This piece carries a tractor's 170 kg traction battery, 292 mm long, 462 wide and 520 high, and holds it against about 700 N forward in a hard stop. It is welded in between a rear bulkhead and two side walls 474 mm apart. From the bulkhead's face and lower edge, the nose deck's rear edge lies 307 mm forward and 193 mm up. Two hold-down clips for the battery's top front edge each need two M6 points, 495 mm up and 152 and 188 mm off the centre line. Two power connectors sit ahead of the battery, 70 mm off centre and 451 mm up, each on two M5 screws 14 mm above and below its middle. Water must drain through valves that fit 9 mm holes. The yearly need is 60.

Floor and front wall are one laser-cut S235 plate, 5 mm thick, with a single bend, so the corner that takes the braking load has no weld. The battery stands on two strips, each with half its 1,668 N and at most 55 mm from the floor's nearer end. Even if the floor spans only from bulkhead to front wall, that gives at most 834 × 55 = 46 Nm on a section of 474 × 5² / 6 = 1,975 mm³, or 23 MPa.

The inside bend radius is 5 mm. With the battery set 5 mm off bulkhead and front wall, its lower edge clears the bend.

The front wall is 519 mm high and ends 9 mm below the battery's top, so the clips can reach over and press down. It has 6 mm holes for press-in studs at the clips and M5 threads for the connectors. A 400 × 170 mm window between them and the floor takes out 2.6 kg. Two 9 mm drain holes lie near the rear corners, 11 mm or more inside the battery's edges, and on a bare floor its flat base would cover them. So it stands on two strips of hard PVC, 3 mm thick, 30 wide and 400 long, glued across the floor after coating with their middles 50 mm from bulkhead and front wall. Water runs under the battery and round the strips' ends to the drains. The clips sit 3 mm higher for this, of the 4 mm that their slots allow. The model shows the strips in one with the plate, but they are no part of the steel blank. The piece is powder coated after welding.

The model, in build123d:

```python
"""Battery tray. X runs forward, Y to the left from the centre line, Z up. The bulkhead's face is at X = 438, its lower edge at Z = 69."""

from math import atan2, cos, degrees, radians, sin, tan
from build123d import *

RIGHT, LEFT = -1, 1
SIDES = (RIGHT, LEFT)
UP = (0, 0, 1)
DOWN = (0, 0, -1)
AHEAD = (1, 0, 0)
BEND_RADIUS = {2: 2, 3: 3, 4: 4, 5: 5, 6: 8}
SKIN = 3
REAR_T = 10
REAR_IN = SKIN + REAR_T
WALL_T = 3
BULKHEAD_X = 435
BAY_Y = 240
DRAIN_D = 9
TRAY_T, TRAY_Z, TRAY_X, TRAY_WINDOW_Z, TRAY_WINDOW = 5, 69, 745, 380, (400, 170, 30)
WELL_Y = 205
DECK_Z = 262
SPLASH_Z = 284
STEER_X = 890
MODULE = 2
GEAR_TEETH = 100
PINION_TEETH = 20
PINION_X = STEER_X + MODULE * (GEAR_TEETH + PINION_TEETH) / 2
BATTERY_SIZE = (292, 462, 520)
STRIP_SIZE, STRIP_IN = (30, 400, 3), 50  # the battery stands on two strips, so that water runs under it to the drains
BATTERY_LATCH_T = 4
CONNECTOR_T = 25


def sind(a):
    return sin(radians(a))


def tand(a):
    return tan(radians(a))


def spot(at, out, x_dir=None):
    """A place whose Z points out of the face: where a screw's head or a fitting bears."""
    return Plane(origin=at, x_dir=x_dir, z_dir=out).location


def on(place, points, z=0):
    return [place * Pos(x, y, z) for x, y in points]


def halves(corners):
    """The corners of the left half, then their mirror images."""
    return [*corners, *[(c[0], -c[1], *c[2:]) for c in reversed(corners)]]


BATTERY_TOP = TRAY_Z + TRAY_T + BATTERY_SIZE[2]  # on the bare floor; the strips lift it by 3, which the clips' slots take up
REAR_DRAINS, TRAY_DRAINS, NOSE_DRAINS = [[spot((x, s * y, z), DOWN) for s in SIDES] for x, y, z in (
    (REAR_IN + 20, WELL_Y - 20, SPLASH_Z - WALL_T), (BULKHEAD_X + 25, BAY_Y - 25, TRAY_Z), (PINION_X, BAY_Y - 25, DECK_Z))]
BATTERY_LATCHES = [Pos(TRAY_X, s * 170, BATTERY_TOP) for s in SIDES]
CHARGE_SOCKET, BATTERY_SOCKET = [spot((TRAY_X, s * 70, 520), AHEAD, (0, 1, 0)) for s in SIDES]
BATTERY_LATCH_HOLES = [(BATTERY_LATCH_T, s * 18, -30) for s in SIDES]
BATTERY_LATCH_NUTS = [at * spot(hole, AHEAD) for at in BATTERY_LATCHES for hole in BATTERY_LATCH_HOLES]
SOCKET_HOLES = [(0, s * 14) for s in SIDES]
SOCKET_SCREWS = on(BATTERY_SOCKET, SOCKET_HOLES, CONNECTOR_T) + on(CHARGE_SOCKET, SOCKET_HOLES, CONNECTOR_T)


def contour(corners):
    """A flat face through corners (x, y, z) or (x, y, z, radius)."""
    points, ends = [Vector(*c[:3]) for c in corners], []
    for k, (corner, point) in enumerate(zip(corners, points)):
        back, on_to = (points[k - 1] - point).normalized(), (points[(k + 1) % len(points)] - point).normalized()
        radius, half = corner[3] if len(corner) > 3 else 0, back.get_angle(on_to) / 2
        middle = point + (back + on_to).normalized() * (radius / sind(half) - radius) if radius else point
        ends.append((point + back * (radius / tand(half)), middle, point + on_to * (radius / tand(half))))
    edges = []
    for k, (start, middle, end) in enumerate(ends):
        if (start - ends[k - 1][2]).length > 1e-6:
            edges.append(Edge.make_line(ends[k - 1][2], start))
        if (end - start).length > 1e-6:
            edges.append(Edge.make_three_point_arc(start, middle, end))
    return Face(Wire(edges))


def facing(points):
    return sum((a.cross(b) for a, b in zip(points, points[1:] + points[:1])), Vector()).normalized()


def fold(t, inward, *panels):
    """Sheet metal: a base panel and its flanges, each given by the sharp corners of its outer face.
    A flange's first two corners lie on its bend line. The metal is on the inward side of the base."""
    radius = BEND_RADIUS[t]
    sharp = [[Vector(*c[:3]) for c in panel] for panel in panels]
    turning = [facing(points) for points in sharp]
    normals = [turning[0] if turning[0].dot(Vector(inward)) > 0 else -turning[0]]
    trimmed, bends = [list(points) for points in sharp], []

    def set_back(panel, edge, into, by):
        points, count = trimmed[panel], len(trimmed[panel])
        for end, neighbour in ((edge, edge - 1), ((edge + 1) % count, (edge + 2) % count)):
            way = points[neighbour] - points[end]
            points[end] += way * ((by - (points[end] - sharp[panel][edge]).dot(into)) / way.dot(into))

    for child, (a, b, *rest) in enumerate(sharp[1:], 1):
        along = (b - a).normalized()
        parent, edge, p, q = next((j, i, p, q) for j in range(child) for i, (p, q) in enumerate(zip(sharp[j], sharp[j][1:] + sharp[j][:1]))
                                  if max((v - a).cross(along).length for v in (p, q)) < 1e-4 and (p - (a + b) / 2).dot(q - (a + b) / 2) < 0)
        into_parent, into_child = turning[parent].cross((q - p).normalized()), turning[child].cross(along)
        angle = atan2(into_child.dot(normals[parent]), -into_child.dot(into_parent))
        normals.append(normals[parent] * cos(angle) + into_parent * sin(angle))
        face_radius = radius + t if angle > 0 else -radius
        by = face_radius * tan(angle / 2)
        set_back(parent, edge, into_parent, by)
        set_back(child, 0, into_child, by)
        bends.append((parent, edge, child, a + into_parent * by, along, normals[parent], into_parent, face_radius, angle))
    solids = [Solid.extrude(contour([(*p, *c[3:]) for p, c in zip(points, panel)]), normal * t) for points, panel, normal in zip(trimmed, panels, normals)]
    for parent, edge, child, start, along, normal, into, face_radius, angle in bends:
        spans = [sorted((v - start).dot(along) for v in (trimmed[k][i], trimmed[k][(i + 1) % len(trimmed[k])])) for k, i in ((parent, edge), (child, 0))]
        a, b = start + along * max(spans[0][0], spans[1][0]), start + along * min(spans[0][1], spans[1][1])
        axis = Axis(start + normal * face_radius, normal.cross(into) * (1 if angle > 0 else -1))
        solids.append(Solid.revolve(Face(Wire.make_polygon([a, b, b + normal * t, a + normal * t])), abs(degrees(angle)), axis))
    add(solids[0].fuse(*solids[1:], tol=1e-5).clean())


def holes(places, d, depth=20):
    with Locations(*places):
        Hole(d / 2, depth)


def window(place, width, height, radius, depth=20):
    with BuildSketch(Plane(place)) as opening:
        RectangleRounded(width, height, radius)
    extrude(opening.sketch, depth, both=True, mode=Mode.SUBTRACT)


half, rear = BAY_Y - WALL_T, BULKHEAD_X + WALL_T
with BuildPart() as part:
    fold(TRAY_T, UP, halves([(rear, half, TRAY_Z), (TRAY_X, half, TRAY_Z)]),
         [(TRAY_X, half, TRAY_Z), (TRAY_X, -half, TRAY_Z), (TRAY_X, -half, BATTERY_TOP - 6), (TRAY_X, half, BATTERY_TOP - 6)])
    window(spot((TRAY_X, 0, TRAY_WINDOW_Z), AHEAD, (0, 1, 0)), *TRAY_WINDOW)
    holes(BATTERY_LATCH_NUTS, 6)  # press-in studs
    holes(TRAY_DRAINS, DRAIN_D)
    holes(SOCKET_SCREWS, 5, 40)
    with Locations(*[(x, 0, TRAY_Z + TRAY_T) for x in (rear + STRIP_IN, TRAY_X - TRAY_T - STRIP_IN)]):  # hard PVC, glued on after coating
        Box(*STRIP_SIZE, align=(Align.CENTER, Align.CENTER, Align.MIN))

result = part.part
```
